The body of a robotic mower floats on four coil springs. Each spring ends in a head with a ball, on which the body can shift while the post leans.

- Datum: the spring's upper end, on its axis. The spring is 32 outside, of 3 mm wire, and its end coils are twisted onto the head.
- A rubber cup in the body snaps over a ball of 10, with its centre at z = 11. The cup's throat is 8.6 across, at z = 7.6 to 8.4, and the neck needs play in it.
- A rubber boot with a bore of 33 must grip the head just above the spring, on an edge about 2 high.
- Load: 5 N down, and 10 N sideways at the ball when the body is pushed.
- Damp and dust; no grease later.
- 200,000 a year.

The ball turns in rubber for years without grease, so the head is acetal, which is slippery, tough and takes up little water. It is moulded in one piece, parted through its axis.

The plug is 26.3 across for the spring's bore of 26, so the coils grip it, and 6 long, enough for two coils. Above it a plate 34 across seats the spring's end, and its 2 mm edge stretches the boot by 1.

The neck is 6.4 across and runs into the ball at z = 7.2, just below the cup's throat. At the throat's lower edge the ball is 7.3 across, which leaves 0.6 all round, and the head can lean by about 16° before the neck touches the rubber. At its foot 10 N bend it with 10 × 8.3 / 24 = 3.5 MPa.

A 3 mm core runs up through the neck into the ball, and the plug is hollow with a wall of about 2. Without them, thick places would sink and spoil the ball's roundness.

The part in FreeCAD (millimetres):

```python
"""Ball head. Plugs the top of a post's spring; z = 0 is the spring's end."""

import math
import FreeCAD as App
import Part
from FreeCAD import Vector

POST_SPRING = (32, 3)
POST_Z = (185, 221)
BALL_Z = 232
BALL_D = 10
POST_PLUG = POST_SPRING[0] / 2 - POST_SPRING[1] + 0.15  # the spring's end coils are twisted onto it, and grip
POST_SEAT = POST_SPRING[0] / 2 + 1

plug, ball = POST_PLUG, BALL_Z - POST_Z[1]
neck, hollow = (3.2, 2.7), (plug - 2.2, -0.2)
corners = [(3.2, ball - 3.84), neck, (POST_SEAT - 0.1, 2.2), (POST_SEAT, 0.1), (plug, 0), (plug - 0.1, -5), (plug - 1, -6), (plug - 2, -6), hollow, (1.6, -0.2), (1.4, ball + 2), (0, ball + 2), (0, ball + BALL_D / 2)]
points = [Vector(x, 0, z) for x, z in corners]

section = []
start = points[0]
for i in range(1, len(points)):
    corner = points[i]
    if corners[i] in (neck, hollow):
        # round the corner with radius 1
        back = (points[i - 1] - corner).normalize()
        ahead = (points[i + 1] - corner).normalize()
        half = back.getAngle(ahead) / 2
        arc_start = corner + back * (1 / math.tan(half))
        arc_middle = corner + (back + ahead).normalize() * (1 / math.sin(half) - 1)
        arc_end = corner + ahead * (1 / math.tan(half))
        section.append(Part.LineSegment(start, arc_start).toShape())
        section.append(Part.Arc(arc_start, arc_middle, arc_end).toShape())
        start = arc_end
    else:
        section.append(Part.LineSegment(start, corner).toShape())
        start = corner

# the ball's arc, from its top to the neck
top, bottom = points[-1], points[0]
chord = bottom - top
sagitta = BALL_D / 2 - math.sqrt((BALL_D / 2) ** 2 - (chord.Length / 2) ** 2)
outward = Vector(-chord.z, 0, chord.x).normalize()
section.append(Part.Arc(top, (top + bottom) * 0.5 + outward * sagitta, bottom).toShape())

head = Part.Face(Part.Wire(section)).revolve(Vector(0, 0, 0), Vector(0, 0, 1), 360)

result = head
Part.show(result)
```
